The rear end of a clamp's air cylinder needs a closure that also carries the air inlet block and the opening stop. Yearly quantity: 1,200.

Datum: the tube's rear end face, mm.
- Tube: 37.5 outside; M34 × 1 inside for 7, then 32 bore from 10.3; O-ring 29 × 2
- Open piston: its rear face must stop 16.2 ahead of the datum, on a polyurethane washer 16 × 21 × 4
- Rod end and nut: 15.2 across, standing 8.3 behind that piston face
- Inlet block: 16 mm bore, 8.3 deep; it is turned square after this part is tight, then clamped by an M6 screw reaching 10 in. It delivers air in a ring between O-rings 16 × 2 and 29 × 2
- 6 bar, 482 N
- Must be tightened from behind

A thread stops at whatever angle it likes, while the inlet block must end up square. So this part is round, turned from 6061-T6, and screwed home on a rim 38.5 mm across and 1.6 mm thick. The block then turns freely on a 15.96 mm pilot, 8 mm long, until its M6 screw clamps it.

Air crosses through a 2 mm hole 12.3 mm from the axis. That lies within the ring between the O-rings, so it connects at any angle.

The spigot is 14.5 mm long. The 4 mm washer must stand 16.2 − 14.5 = 1.7 mm proud, so its seat is 2.3 mm deep; this depth sets the clamp's opening. A 16 mm pocket, 7.8 mm deep, clears the rod end by 1.2 mm.

The M6 hole is drilled 13.2 mm deep at its full 5 mm, 3.1 mm short of that pocket. The drill's 118° point goes 1.5 mm deeper and leaves 1.6 mm of metal, keeping the chamber tight. Two 3 mm holes in the rim face take a pin spanner.

The part in build123d (millimetres):

```python
"""Tube plug."""

from math import cos, radians, sin, sqrt
from build123d import *

SHAFT_Y, SHAFT_DROP = 39, 20
CRANK, LINK = 20, 20                        # between centres
OPENING = 60
OVER_CENTRE = 0.5                           # the link locks 1.4 degrees past dead centre


def crank_pin_at(angle):
    return SHAFT_Y - CRANK * cos(radians(angle)), CRANK * sin(radians(angle)) - SHAFT_DROP


def roller_at(angle):
    y, z = crank_pin_at(angle)
    return y + sqrt(LINK**2 - z**2)


CLOSED_Y = roller_at(0) - OVER_CENTRE
OPEN_Y = roller_at(OPENING)
STROKE = OPEN_Y - CLOSED_Y
PITCH = {2: 0.4, 2.5: 0.45, 3: 0.5, 4: 0.7, 5: 0.8, 6: 1, 8: 1.25}      # ISO 261, coarse
BREAK = 0.4
RUN = 0.04
BORE = 32
TUBE_D = 37.5
TUBE_L = 73
FLANGE_D, FLANGE_L = 38.5, 1.6              # the tube plug's rim, between tube and inlet block
TUBE_THREAD, TUBE_THREAD_L, THREAD_RELIEF, SPIGOT_L = 34, 7, 2, 14.5
RING_D, RING_Y, RING_W = 29, 10.5, 2.7      # groove for an O-ring 29 x 2
THREAD_NECK = 0.7                           # depth of the reliefs behind fine threads
LAND_R = BORE / 2 - 0.05
SPIGOT = [(TUBE_THREAD / 2 - THREAD_NECK, 0), (TUBE_THREAD / 2 - THREAD_NECK, THREAD_RELIEF), (TUBE_THREAD / 2, THREAD_RELIEF),
          (TUBE_THREAD / 2, TUBE_THREAD_L), (LAND_R, TUBE_THREAD_L + TUBE_THREAD / 2 - LAND_R), (LAND_R, RING_Y), (RING_D / 2, RING_Y),
          (RING_D / 2, RING_Y + RING_W), (LAND_R, RING_Y + RING_W), (LAND_R, SPIGOT_L - BREAK), (LAND_R - BREAK, SPIGOT_L)]
REAR_AIR_R = 12.3
PILOT_D = 16
PILOT_L = 8
PLUG_WAY_D, SPANNER_D, SPANNER_DEPTH = 2, 3, 4
BOTTOM_TAP = 11.6
BOTTOM_DRILL = 13.2
PISTON_L = 12
BUFFER_D, BUFFER_T, BUFFER_PLAY = 21, 4, 0.1                                # the opening stop
BUFFER_SEAT = BUFFER_T - (TUBE_L - 2 * SPIGOT_L - PISTON_L - STROKE)        # its depth sets the opening
NUT_ROOM_D, NUT_ROOM_DEPTH = 16, 7.8
TUBE_PLUG = [(0, -SPIGOT_L), *[(r, -y) for r, y in reversed(SPIGOT)], (TUBE_D / 2, 0), (FLANGE_D / 2, (FLANGE_D - TUBE_D) / 2), (FLANGE_D / 2, FLANGE_L),
             ((PILOT_D - RUN) / 2, FLANGE_L), ((PILOT_D - RUN) / 2, FLANGE_L + PILOT_L - BREAK), ((PILOT_D - RUN) / 2 - BREAK, FLANGE_L + PILOT_L), (0, FLANGE_L + PILOT_L)]


def outline(corners, plane=Plane.XY, radius=0):
    """A sketch through the corners, each rounded by its own radius or else by the common one."""
    with BuildSketch(plane) as sketch:
        Polygon(*[corner[:2] for corner in corners], align=None)
        for a, b, *own in corners:
            if own or radius:
                fillet(sketch.vertices().sort_by_distance((a, b, 0))[0], own[0] if own else radius)
    return sketch.sketch


def face(origin, outward):
    """A face of the piece to drill from."""
    return Plane(origin=origin, z_dir=outward)


def tap_drill(size):
    return round(size - PITCH[size], 2) if size < 8 else 6.8


def tapped(size, thread, drilled, core=None):
    """A tapped hole at the present places: the thread, and the tap drill below it."""
    down = (Align.CENTER, Align.CENTER, Align.MAX)
    Cylinder(size / 2, thread, align=down, mode=Mode.SUBTRACT)
    Cylinder((core or tap_drill(size)) / 2, drilled, align=down, mode=Mode.SUBTRACT)


def bored(diameter, depth, lead_in=0):
    """A blind hole at the present places, with a chamfer at its mouth."""
    down = (Align.CENTER, Align.CENTER, Align.MAX)
    Cylinder(diameter / 2, depth, align=down, mode=Mode.SUBTRACT)
    if lead_in:
        Cone(diameter / 2, diameter / 2 + lead_in, lead_in, align=down, mode=Mode.SUBTRACT)


with BuildPart() as plug:
    revolve(outline(TUBE_PLUG), Axis.Y)
    with Locations(face((0, -SPIGOT_L, 0), (0, -1, 0))):
        bored(NUT_ROOM_D, NUT_ROOM_DEPTH)
        bored(BUFFER_D + BUFFER_PLAY, BUFFER_SEAT)
    with Locations(face((0, FLANGE_L + PILOT_L, 0), (0, 1, 0))):
        tapped(6, BOTTOM_TAP, BOTTOM_DRILL)
    with Locations(face((-REAR_AIR_R, FLANGE_L, 0), (0, 1, 0))):
        bored(PLUG_WAY_D, FLANGE_L + SPIGOT_L)
    with Locations(*[face((0, FLANGE_L, side * REAR_AIR_R), (0, 1, 0)) for side in (-1, 1)]):
        bored(SPANNER_D, SPANNER_DEPTH)

result = plug.part
```
